Job: pass the force of a disc spring squarely into a flat power diode, by way of a 1 mm insulating sheet and a 15 mm copper plate. The diode's contact face is 57 in diameter and wants even pressure over all of it.

Spring: 70 outside, 40.5 inside, 5 thick, 6.2 high when free and 5.25 when loaded. Its inner edge faces this piece and presses with 35 kN. The tie tubes stand 0.2 clear of its rim and centre it; only the spring can centre this piece. A steel plate lies on its other side and must be touched by the spring alone, even if the spring is pressed flat.

Room: four tie tubes, 10 across, stand 23 and 33 off the centre line. Up to 5 mm may be added under the spring.

Dry, up to 80 C, static load. One at each end of the pile; 400 a year.

The spring bears on a narrow ring near 40.5 diameter, which would mark soft metal, so the disc is turned from heat-treated 42CrMo4.

Its flange is 57 across, the same as the diode's face, and 3 thick. Together with the copper plate below, it spreads the ring of force toward the edge and the middle. On the insulating sheet the average is 35 kN / 2,500 mm² = 14 MPa. The ties' tubes stay more than 6 mm away.

A spigot of 39.9 enters the spring's bore with 0.6 play and centres the disc on the spring to within 0.3; the tie tubes hold both on the diode's axis. The spring goes down 0.95 under load, which tips its 14.75 wide section, and the bore's edge at the flange can close by 2 x 2.5 x 0.95 / 14.75 = 0.3. With only 0.2 play it could grip the spigot; 0.6 is usual for a disc spring of this bore and leaves 0.3. The spigot is 4 high: 1.25 below the steel plate when the spring is loaded, and still 1 below if the spring goes flat. A 0.5 chamfer leads the spring on.

The model, in OpenSCAD:

```openscad
// Thrust disc.

$fn = 180;

LEAD_IN = 0.5;

DIODE_POLE_D = 57;
THRUST_T = 3;
THRUST_CHAMFER = 0.3;
SPRING_BORE = 40.5;
SPRING_T = 5;
SPIGOT_PLAY = 0.6;  // the bore's edge can close by 0.3 under load

disc_r = DIODE_POLE_D / 2;
spigot_r = (SPRING_BORE - SPIGOT_PLAY) / 2;
top = THRUST_T + SPRING_T - 1;

module half_section() {
    polygon([
        [0, 0],
        [disc_r - THRUST_CHAMFER, 0],
        [disc_r, THRUST_CHAMFER],
        [disc_r, THRUST_T - THRUST_CHAMFER],
        [disc_r - THRUST_CHAMFER, THRUST_T],
        [spigot_r, THRUST_T],
        [spigot_r, top - LEAD_IN],
        [spigot_r - LEAD_IN, top],
        [0, top]
    ]);
}

rotate_extrude() half_section();
```
